Upper body shell of a toy quadcopter; it covers the electronics and carries a seat unit and rider. Datum: between the front rotor axes, at guard-top height; y aft, z up.

- Deck below: top z −4.5, 1.2 mm thick. Holes of 3.9 mm at x ±17, y 32.5, of 4.2 mm at x ±17, y 46, and for screws at x ±6.7, y 66. Screws are 1.7 × 6 mm, from below; those at the four larger holes first pass a lower cover, 1.2 mm thick there, that lies against the deck.
- Guards, 33 mm in radius: front at x ±39.5, y 0; rear at x ±41.5, y 78, which swing about a cross-axis at y 78, z −4.5. A bearing hood of 5.2 mm radius surrounds that axis.
- The raised rear guards stop against the shell at y 78.3, 10.7 to 12.7 mm above the axis, with 6 N.
- Seat unit: flat underside at z 11.5, y 25 to 66; ahead of that the underside, 15 mm wide, rises to z 17.5 at y 13.7; screw at y 33; rider's peg 4.6 × 5.6 mm at y 55.6.
- Triangular power button in the nose: corners (0, −0.8), (±5, 8.9).

Wet use, crashes; 60,000 yearly.

It is a large cover on a flying toy, so mass comes first: an ABS injection moulding with a 0.95 mm shell, drawn upward so that the hollow and its bosses come off one core.

In plan the sides follow the guards, at 33.3 mm radius in front and 34 mm behind at deck level, which leaves the rear pair 0.8 mm to swing, as their rims reach out to 33.2 mm on the way. The flanks are hollowed to a 22 mm radius, and outer edges are rounded to 0.9 mm.

Four 3.6 mm bosses pass through the deck. The front pair fits its 3.9 mm holes closely and locates the shell; the rear pair has more play. Two more bosses, which end on top of the deck, hold the tail.

The 6 N from the raised guards would push on a thin wall, so the tail has a thickened strip at the contact and a 1 mm rib behind it. The tail is cut out over the bearing hood with 0.1 mm to spare. The button's opening has 0.3 mm of play.

CAD program (FreeCAD, mm):

```python
"""Canopy."""

import math
import FreeCAD as App
import Part
from FreeCAD import Vector

WALL = 1
SHELL = 0.95
DRAFT = 1
FRONT_X, REAR_X = 39.5, 41.5
HINGE_Y = 78
HINGE_Z = -4.5
DECK_Z = HINGE_Z
DECK_T = 1.2
SWEEP_R = 34
SCREW_L = 6
PILOT_D = 1.42
CLEAR_D = 2
BOSS_D = 3.6
COVER_SCREWS = [(s * 17, y) for y in (32.5, 46) for s in (1, -1)]
TAIL_SCREWS = [(6.7, 66), (-6.7, 66)]
SEAT_SCREW = (0, 33)
HOOD_R = 5.2
BUFFER_W, BUFFER_REACH, BUFFER_Y = 2.4, (10.7, 12.7), HINGE_Y + 0.3  # raised, the rear guards' stop lies against a strip on the canopy's tail
LEDGE_Z = 11.5
TAIL_Y = HINGE_Y + 0.2
HOOD = [(-3, DECK_Z), (-2.7, -0.5), (-1.1, 6), (9.8, 18.2)]
HORNS = [(13.6, 18.7), (16.6, 21.4), (19.6, 21.2)]
DASH = [(13.7, 17.5)]
TAIL = [(25, LEDGE_Z), (66, LEDGE_Z), (67.3, 18.6), (69.5, 21.2), (74, 21), (TAIL_Y, 0.6), (TAIL_Y + 0.03, DECK_Z)]
FLANK_X, FLANK_Z, FLANK_R, STEP_X, NOTCH_X = 31.6, 22, 22, 23.4, 7.8
CANOPY_FRONT_R, CANOPY_FRONT_LEAN, CANOPY_REAR_LEAN, CANOPY_EDGE_R = 33.3, 3.8, 3, 0.9
BUTTON = [(0, -0.8), (5, 8.9), (-5, 8.9)]
BUTTON_PLAY = 0.3
TENON_Y, TENON_W, TENON_L = 55.6, 4.6, 5.6


def tan(degrees):
    return math.tan(math.radians(degrees))


def both_sides(half):
    return [*half, *((-x, y) for x, y in reversed(half))]


def rectangle(x, y, w, l):
    return [(x - w / 2, y - l / 2), (x + w / 2, y - l / 2), (x + w / 2, y + l / 2), (x - w / 2, y + l / 2)]


def inset(points, by):
    """The polygon with every side moved inward."""
    area = sum(a[0] * b[1] - a[1] * b[0] for a, b in zip(points, points[1:] + points[:1]))
    moved = []
    for before, here, after in zip(points[-1:] + points[:-1], points, points[1:] + points[:1]):
        u = (Vector(*here) - Vector(*before)).normalize()
        v = (Vector(*after) - Vector(*here)).normalize()
        step = math.copysign(1, area) * by / (1 + u.dot(v))
        moved.append((here[0] - (u.y + v.y) * step, here[1] + (u.x + v.x) * step))
    return moved


def outline(points, level):
    corners = [Vector(x, y, level) for x, y in points]
    return Part.makePolygon(corners + corners[:1])


def prism(corners, along):
    return Part.Face(Part.makePolygon(corners + corners[:1])).extrude(along)


def tapered(points, z0, z1, draft=DRAFT):
    """A prism that has the outline at z0 and narrows toward z1 by the draft."""
    lean = abs(z1 - z0) * tan(draft)
    return Part.makeLoft([outline(points, z0), outline(inset(points, lean), z1)], True, True)


def across(points, half):
    """A side outline (y, z), drawn out to both sides."""
    return prism([Vector(-half, y, z) for y, z in points], Vector(2 * half, 0, 0))


def round_corners(shape, r):
    """Rounds the upright edges of a prism."""
    return shape.makeFillet(r, [e for e in shape.Edges if e.BoundBox.ZLength > 1])


def pin(at, d, z0, z1, draft=0.5):
    """An upright round of diameter d at z0 that narrows toward z1."""
    high = z1 - z0
    return Part.makeCone(d / 2, d / 2 - high * tan(draft), high, Vector(*at, z0))


def pilot(at, mouth, floor):
    """The hole in which a screw forms its thread."""
    return pin(at, PILOT_D, mouth, floor, 0.55)


def pair(shape):
    return [shape, shape.mirror(Vector(0, 0, 0), Vector(1, 0, 0))]


def about_hinge(r):
    return Part.makeCylinder(r, 20, Vector(10, HINGE_Y, HINGE_Z), Vector(-1, 0, 0))


def flanks(r):
    return pair(Part.makeCylinder(r, 100, Vector(FLANK_X, -10, FLANK_Z), Vector(0, 1, 0)))


def canopy_body(side, wall=0.0):
    """The canopy as a solid, or with wall the room inside it."""
    side = [(y, z - 3 * bool(wall) * (z == DECK_Z)) for y, z in side] if wall else side
    body = across(inset(side, wall), 30)
    plan = [(3.6, -3.2), (7, -1.6), (STEP_X, 10), (STEP_X, 90)]
    body = body.common(tapered(inset(both_sides(plan), wall), DECK_Z - 3, 25, 1.5))
    body = body.cut(flanks(FLANK_R + wall))
    for at, r, lean in (((FRONT_X, 0), CANOPY_FRONT_R, CANOPY_FRONT_LEAN), ((REAR_X, HINGE_Y), SWEEP_R, CANOPY_REAR_LEAN)):
        body = body.cut(pair(pin(at, 2 * (r + wall - 4 * tan(lean)), DECK_Z - 4, 25, -lean)))
    notch = [(3.8 - wall, 22.6 - wall), (11 - wall, 13.4 - wall), (14, 24)]
    body = body.cut(pair(prism([Vector(x, 60, z) for x, z in notch], Vector(0, 25, 0))))
    return body.removeSplitter().Solids[0]


def button_plan(grow):
    plan = [Vector(x, y, 2) for x, y in inset(BUTTON, -grow)]
    return round_corners(prism(plan, Vector(0, 0, 20)), 0.8 + grow)


def canopy_skin():
    skin = canopy_body(HOOD + HORNS + TAIL)
    skin = skin.makeFillet(CANOPY_EDGE_R, [e for e in skin.Edges if e.CenterOfMass.z > DECK_Z + 0.1])
    flat = TAIL[0][0] + CANOPY_EDGE_R  # the seat unit's bed is flat right into its corner
    notch = across([*DASH, TAIL[0], (flat, LEDGE_Z), (flat, 30), (DASH[0][0] - 0.4, 30)], 12)
    notch = notch.common(tapered(rectangle(0, 20, 2 * NOTCH_X, 30), LEDGE_Z - 1, 31, -DRAFT))
    return skin.cut(notch).removeSplitter()


def hood_room():
    """The canopy's tail lies over the hood of the hinge."""
    return about_hinge(HOOD_R + 0.1)


def make_canopy():
    room = canopy_body(HOOD + DASH + TAIL, SHELL)
    inside = canopy_body(HOOD + DASH + TAIL, WALL / 2)
    high = HINGE_Z + BUFFER_REACH[1] + 0.5
    stop = across([(HINGE_Y - 4, DECK_Z), (BUFFER_Y, DECK_Z), (BUFFER_Y, high), (HINGE_Y - 4, high + 4)], 2)
    stop = stop.common(tapered(rectangle(0, HINGE_Y, BUFFER_W + 0.2, 10), DECK_Z, 20, 0.5))  # stop of the raised rings
    part = canopy_skin().fuse(stop).removeSplitter()
    part = part.cut(room)
    # screw bosses, and the rib that backs the stop
    bosses = [*((at, DECK_Z - DECK_T) for at in COVER_SCREWS), *((at, DECK_Z) for at in TAIL_SCREWS)]
    part = part.fuse([pin(at, BOSS_D, foot, 15, -0.5).common(inside) for at, foot in bosses]).removeSplitter()
    rib = [(HINGE_Y - 2.6, 0), (HINGE_Y, 0), (HINGE_Y, 22), (HINGE_Y - 12, 22), (HINGE_Y - 12, LEDGE_Z - 1.5)]
    part = part.fuse(across(rib, 2).common(tapered(rectangle(0, 70, WALL, 30), -1, 23, -0.5)).common(inside)).removeSplitter()
    part = part.cut(hood_room())
    part = part.cut([pilot(at, foot, foot + SCREW_L) for at, foot in bosses])
    part = part.cut(button_plan(BUTTON_PLAY))
    # under the seat
    floor = LEDGE_Z - 1.5
    screw = Part.makeCylinder(CLEAR_D / 2, 1.5, Vector(*SEAT_SCREW, floor))
    window = round_corners(Part.makeBox(13, 11, 1.5, Vector(-13 / 2, 42.5 - 11 / 2, floor)), 2)
    w, l = TENON_W + 0.4, TENON_L + 0.4
    mortise = Part.makeBox(w, l, 1.5, Vector(-w / 2, TENON_Y - l / 2, floor))
    return part.cut([screw, window, mortise]).removeSplitter()


result = make_canopy()
Part.show(result)
```
